- Base of one welding head, 80 a year. x = 0 is midway between two risers; y runs toward the work.
- Risers below: x = ±70, y from -10 to 230, M8 threads at y = 30, 110 and 190. The riser at x = -70 has 6 mm dowels at y = 5 and 215.
- Drive block below: M8 threads at x = ±25, y = 200.
- Column foot on top: x from -189 to -51, y from -22 to 150; M8 screws at x = -155 and -85, y = 0 and 136; 6 mm dowels at x = -120, same y.
- Frame corner at x = 250, y = 235. Its fixture reaches 72 mm beyond it both ways; clamp cylinders reach 254 mm back from it, toward -x and -y.
- Cable collar: 55 mm seat at x = -220, y = 15.
- Fixture's M6 screws, x/y: 174/189, 204/159, 272/257 and 300/285; its cylinders' 45/247.5, 45/300.5, 262.5/30 and 315.5/30. Corner stop's 6 mm dowels: 300/251 and 266/285.
- Also on top: chain mast, M6 at x = -305 and -265, y = 61; junction box, M4 at x = -290 and -250, y = 178; two air valves, M4 at x = 95 and 125, y = 65 and 95; stop button, M4 at x = -31 and 25, y = 5.
- Cable chain below: M4 at x = -200 and -164, y = 166. Nose plate on the edge at y = -28: M5 at x = -250, 0 and 250.
- Width motor below: the clamp screw of its coupling, at x = 0, y = 238, is reached through the plate.
- Load: 350 N down at the corner, which may sink 0.2 mm.
- The travelling head should be light.

The fixture draws the outline. It ends at x = 322 and y = 307, and its cylinders reach back to y = -19, so the plate ends at x = 322 and runs from y = -28 to 310. I make it symmetrical, 644 mm wide, which leaves metal all round the cable collar.

The corner lies 180 mm from the riser's middle. In 15 mm aluminium, 350 N there gives 350 x 180³ / (3 x 69,000 x 95,000) = 0.10 mm. With 10 mm it would be about 0.35, too much. Steel of this thickness would weigh nearly three times as much.

The column foot covers some of the riser screws, so the heads of all eight screws into the risers and the drive block are sunk 9 mm. The riser's dowel at y = 215 and the column's at y = 136 get reamed holes, which fix the place. The other dowel of each pair enters a 6 x 8 slot that points at the first, which forgives their spacing but not a twist. The corner stop gets two reamed holes.

The laser cuts the blank. Counterbores and slots are milled, and the many small holes are made in a jig.

The part in FreeCAD (millimetres):

```python
"""Left table. z = 0 is its top. The places listed first are the right table's; hand = -1 reverses their x."""

import FreeCAD as App
import Part
from FreeCAD import Vector

RIGHT = Vector(1, 0, 0)
BACK = Vector(0, 1, 0)
FRONT = Vector(0, -1, 0)
UP = Vector(0, 0, 1)
DOWN = Vector(0, 0, -1)


def row(count, pitch):
    """Evenly spaced places about 0."""
    return [(k - (count - 1) / 2) * pitch for k in range(count)]


PITCH = {3: 0.5, 4: 0.7, 5: 0.8, 6: 1, 8: 1.25, 10: 1.5, 12: 1.75, 20: 2.5}  # ISO 261
CLEAR = {3: 3.4, 4: 4.5, 5: 5.5, 6: 6.6, 8: 9, 10: 11, 12: 13}  # ISO 273
COUNTERBORE = {4: 8, 5: 10, 6: 11, 8: 15}
DOWEL_D = 6
DOWEL_SLOT_L = 8  # one of a pair of pressed dowels enters a slot that points at the other
TABLE_T = 15
TABLE_W = 644
TABLE_V = (-28, 310)
HEAD_SPAN = 640
NOSE_SCREWS = row(3, 250)
TROUGH_FLOOR = 615
Y_RAILS = row(2, 140)
RISER_V = 110
RISER_DOWELS = row(2, 210)
RISER_TAPS = row(3, 80)
THRUST_Y = 290
Y_MOUNT_L = 68
Y_KEY_HOLES = (16, 44)  # to the coupling's screws, from the motor's flange
NUT_BLOCK_V = 200
NUT_BLOCK_TAPS = row(2, 50)
SLIDE_TOP = 70
COLUMN_U = 120
COLUMN_V = 41
COLUMN_T = 10
COLUMN_SCREWS = [(u, v) for u in row(2, 70) for v in (0, 136)]
COLUMN_DOWELS = [(0, 0), (0, 136)]
LIFT_V = COLUMN_V + COLUMN_T
CROSS_PLATE_V = LIFT_V + SLIDE_TOP
COLLAR_AT = (220, 15)
COLLAR_SEAT = 55
JUNCTION_AT = (270, 130)
JUNCTION_SCREWS = [(u, 48) for u in row(2, 40)]
VALVES_AT = [(-110, 65), (-110, 95)]
VALVE_SCREWS = [(u, 0) for u in row(2, 30)]
VALVE_TAPS = [(u + a, v + b) for u, v in VALVES_AT for a, b in VALVE_SCREWS]
STATION_AT = (3, 5)
STATION_SCREWS = [(u, 0) for u in row(2, 56)]
TABLE_DOWELS = [(Y_RAILS[1], RISER_V + v) for v in RISER_DOWELS]
TABLE_DOWEL_SLOTS, TABLE_DOWEL_HOLES = zip(TABLE_DOWELS, [(COLUMN_U + u, v) for u, v in COLUMN_DOWELS])
TABLE_SCREWS, TABLE_SUNK = [(u, RISER_V + v) for u in Y_RAILS for v in RISER_TAPS], 9
NUT_BLOCK_SCREWS = [(u, NUT_BLOCK_V) for u in NUT_BLOCK_TAPS]
CORNER = (-250, 235)  # inside corner of the frame
JIG_SCREWS = [(76, -46), (46, -76)]
CORNER_SCREWS = [(-22, 22), (-50, 50)]
CORNER_DOWELS = [(-50, 16), (-16, 50)]
CLAMP_SIDE = 39
CYLINDER_X = 157
CYLINDER_SCREWS = [(48, y) for y in row(2, 53)]
CLAMP_PLACES = [((0, CLAMP_SIDE), RIGHT), ((-CLAMP_SIDE, 0), FRONT)]
Y_CHAIN_H, Y_CHAIN_R = 36, 70
Z_CHAIN_H, Z_CHAIN_R = 25, 45
TONGUE_HOLE = 34
TONGUE_SCREWS = row(2, 36)
LANE_Z = TROUGH_FLOOR + Y_CHAIN_H / 2
Y_CHAIN_U, Y_CHAIN_HIGH = 182, LANE_Z + 2 * Y_CHAIN_R
Y_CHAIN_PATH = [(1100, LANE_Z), (320, LANE_Z), (320, Y_CHAIN_HIGH), (440, Y_CHAIN_HIGH)]
Y_TONGUE_SCREWS = [(Y_CHAIN_U + u, HEAD_SPAN - Y_CHAIN_PATH[-1][0] - TONGUE_HOLE) for u in TONGUE_SCREWS]
Z_CHAIN_U, Z_CHAIN_IN = 285, CROSS_PLATE_V - Z_CHAIN_H / 2
Z_CHAIN_OUT = Z_CHAIN_IN - 2 * Z_CHAIN_R
MAST_V = Z_CHAIN_OUT + Z_CHAIN_H / 2
MAST_SCREWS = [(u, 30) for u in row(2, 40)]


def drill(d, spots, way, depth):
    """Holes from spots along way."""
    return [Part.makeCylinder(d / 2, depth, spot, way) for spot in spots]


def tap(m, spots, way, depth, blind=False):
    """Tapped holes. Blind ones end in the drill's point."""
    tools = drill(m, spots, way, depth)
    if blind:
        core = (m - PITCH[m]) / 2
        tools += [Part.makeCone(core, 0, 0.6 * core, spot + way * depth, way) for spot in spots]
    return tools


def ream(d, spots, way, depth):
    """Holes with a 90 degree mouth."""
    sink = d + 0.8
    mouth = (sink - d) / 2
    tools = [Part.makeCone(sink / 2, d / 2, mouth, spot, way) for spot in spots]
    return tools + drill(d, [spot + way * mouth for spot in spots], way, depth - mouth)


def counterbore(m, spots, way, depth, sunk):
    tools = drill(COUNTERBORE[m], spots, way, sunk)
    return tools + drill(CLEAR[m], [spot + way * sunk for spot in spots], way, depth - sunk)


def about(centre, points):
    return [(centre[0] + a, centre[1] + b) for a, b in points]


def dowel_slots(spots, depth):
    """Slots along y, as wide as a dowel, from spots down."""
    r = DOWEL_D / 2
    s = (DOWEL_SLOT_L - DOWEL_D) / 2
    tools = []
    for spot in spots:
        c = spot + DOWN * depth
        p1, p2 = c + Vector(r, -s, 0), c + Vector(r, s, 0)
        p3, p4 = c + Vector(-r, s, 0), c + Vector(-r, -s, 0)
        outline = Part.Wire([
            Part.LineSegment(p1, p2).toShape(),
            Part.Arc(p2, c + Vector(0, s + r, 0), p3).toShape(),
            Part.LineSegment(p3, p4).toShape(),
            Part.Arc(p4, c + Vector(0, -s - r, 0), p1).toShape(),
        ])
        tools.append(Part.Face(outline).extrude(UP * depth))
    return tools


def at_clamps(points):
    """Points given along and across one clamp, for both clamps of a fixture."""
    return [(x + a * way.x - b * way.y, y + a * way.y + b * way.x) for (x, y), way in CLAMP_PLACES for a, b in points]


hand = -1


def spots(points, z=0):
    return [Vector(hand * u, v, z) for u, v in points]


table = Part.makeBox(TABLE_W, TABLE_V[1] - TABLE_V[0], TABLE_T, Vector(-TABLE_W / 2, TABLE_V[0], -TABLE_T))

holes = drill(COLLAR_SEAT, spots([COLLAR_AT]), DOWN, TABLE_T)
holes += drill(10, [Vector(0, THRUST_Y - Y_MOUNT_L + Y_KEY_HOLES[0], 0)], DOWN, TABLE_T)  # to free the width motor with the head in place
holes += counterbore(8, spots(TABLE_SCREWS + NUT_BLOCK_SCREWS), DOWN, TABLE_T, TABLE_SUNK)
holes += tap(8, spots(about((COLUMN_U, 0), COLUMN_SCREWS)), DOWN, TABLE_T)
holes += ream(DOWEL_D, spots([*TABLE_DOWEL_HOLES, *about(CORNER, CORNER_DOWELS)]), DOWN, TABLE_T)
holes += dowel_slots(spots(TABLE_DOWEL_SLOTS), TABLE_T)
holes += tap(6, spots(about(CORNER, JIG_SCREWS + CORNER_SCREWS + at_clamps(about((CYLINDER_X, 0), CYLINDER_SCREWS)))), DOWN, TABLE_T)
holes += tap(6, spots(about((Z_CHAIN_U, MAST_V), MAST_SCREWS)), DOWN, TABLE_T)
holes += tap(4, spots(about(JUNCTION_AT, JUNCTION_SCREWS) + about(STATION_AT, STATION_SCREWS) + VALVE_TAPS), DOWN, TABLE_T)
holes += tap(4, spots(Y_TONGUE_SCREWS, -TABLE_T), UP, 11, blind=True)
holes += tap(5, [Vector(u, TABLE_V[0], -TABLE_T / 2) for u in NOSE_SCREWS], BACK, 14, blind=True)

result = table.cut(holes)
Part.show(result)
```
